- The moving plate of a small delta robot: three pairs of rods carry it, and it carries the tool. 150 a year.
- Datum: the tool's axis, and the level plane of the three wrist axes.
- Wrists: three axes at 120°, each 36 mm from the tool's axis and square to that radius. On each, two flanged bearings, 15 mm outside with 16.5 mm flanges, seat on faces 20 mm apart.
- Tool: an M12 sleeve passes through the middle. Its 14 mm shoulder bears 5 mm below the datum plane, and a 20 mm square block bears 5 mm above it.
- Other grippers bolt on below: 12.1 mm pilot, three M4 on a 36 mm circle in line with the wrists, 3 mm pin at 11 mm radius.
- Load: 0.5 kg, and a 30 N knock 60 mm below the datum plane.
- Every gram is accelerated at each pick.

Three spokes join the wrist blocks to the middle, and the metal between them is left out to save mass. The piece is milled from 7075-T6.

The spokes are 12 mm wide and 10 mm thick, the thickness that sleeve and tool block clamp. The knock gives 30 x 60 = 1,800 N mm. Even if one spoke took it all across its M4 hole, the stress would be about 14 MPa. Large radii between the spokes lead into the middle.

Each wrist block is 19 mm high and 20 mm wide, which leaves 2 mm round the 15 mm bearings. Its outer corners are chamfered by 2 mm. Each bore is reamed straight through from one side, so both bearings share one axis.

The M4 threads are blind, 6 mm deep. The central hole serves both as passage for the sleeve and as pilot for other grippers.

The part in CadQuery (millimetres):

```python
"""Platform."""

import math
import cadquery as cq

PITCH = {2.5: 0.45, 3: 0.5, 4: 0.7, 5: 0.8, 6: 1, 8: 1.25, 10: 1.5}
LEAD_IN = 0.4
LEG_ANGLES = (0, 120, 240)
WRIST_R = 36
BLOCK_W = 20
BEARING_D = 15
BEARING_SEAT_D = BEARING_D - 0.015  # the middle of N7
WRIST_BLOCK, WRIST_CHAMFER, SPOKE_W, PLATFORM_T = 19, 2, 12, 10
FLANGE_PCD, FLANGE_THREAD, FLANGE_PIN, FLANGE_PIN_R = 36, 6, 3, 11  # tool flange: three M4 and a pin hole, with the sleeve's hole as its pilot
SLEEVE_THREAD = 12


def polar(r, angle):
    return r * math.cos(math.radians(angle)), r * math.sin(math.radians(angle))


def turned(point, angle):
    x, y = point
    c, s = polar(1, angle)
    return x * c - y * s, x * s + y * c


def from_axis(edge):
    """Distance of an upright edge from the platform's axis."""
    return math.hypot(edge.Center().x, edge.Center().y)


inner, outer = WRIST_R - WRIST_BLOCK / 2, WRIST_R + WRIST_BLOCK / 2

# three spokes, rounded at the wrist blocks and between the legs
spoke = [(inner, -SPOKE_W / 2), (inner, -BLOCK_W / 2), (outer, -BLOCK_W / 2), (outer, BLOCK_W / 2), (inner, BLOCK_W / 2), (inner, SPOKE_W / 2),
         polar(SPOKE_W / 2 / math.sin(math.radians(60)), 60)]
block_corner = math.hypot(inner, SPOKE_W / 2)
body = (
    cq.Workplane("XY", origin=(0, 0, -PLATFORM_T / 2))
    .polyline([turned(p, leg) for leg in LEG_ANGLES for p in spoke])
    .close()
    .extrude(PLATFORM_T)
)
body = body.edges("|Z").filter(lambda e: abs(from_axis(e) - block_corner) < 0.1).fillet(3.2)
body = body.edges("|Z").filter(lambda e: from_axis(e) < SPOKE_W).fillet(30)

# wrist blocks and their bearing seats, with a lead-in at both ends
block = (
    cq.Workplane("XY", origin=(WRIST_R, 0, 0))
    .box(WRIST_BLOCK, BLOCK_W, WRIST_BLOCK)
    .edges("|Y and >X")
    .chamfer(WRIST_CHAMFER)
)
r, w = BEARING_SEAT_D / 2, BLOCK_W / 2
bore = (
    cq.Workplane("XY", origin=(WRIST_R, 0, 0))
    .polyline([(0, -w), (r + LEAD_IN, -w), (r, LEAD_IN - w), (r, w - LEAD_IN), (r + LEAD_IN, w), (0, w)])
    .close()
    .revolve(360, (0, 0, 0), (0, 1, 0))
)
for leg in LEG_ANGLES:
    body = body.union(block.rotate((0, 0, 0), (0, 0, 1), leg))
    body = body.cut(bore.rotate((0, 0, 0), (0, 0, 1), leg))

# sleeve hole and tool flange, from below; threads are drilled three pitches deeper
underside = cq.Workplane(cq.Plane(origin=(0, 0, -PLATFORM_T / 2), xDir=(1, 0, 0), normal=(0, 0, -1)))
sleeve_d = SLEEVE_THREAD + 0.1
body = (
    body.copyWorkplane(underside)
    .pushPoints([(0, 0)])
    .cskHole(sleeve_d, sleeve_d + 2 * LEAD_IN, 90, PLATFORM_T)
)
body = (
    body.copyWorkplane(underside)
    .polarArray(FLANGE_PCD / 2, 0, 360, 3)
    .cboreHole(4 - PITCH[4], 4, FLANGE_THREAD, FLANGE_THREAD + 3 * PITCH[4])
)
body = (
    body.copyWorkplane(underside)
    .pushPoints([(FLANGE_PIN_R, 0)])
    .cskHole(FLANGE_PIN, FLANGE_PIN + 2 * LEAD_IN, 90, FLANGE_THREAD)
)

result = body
```
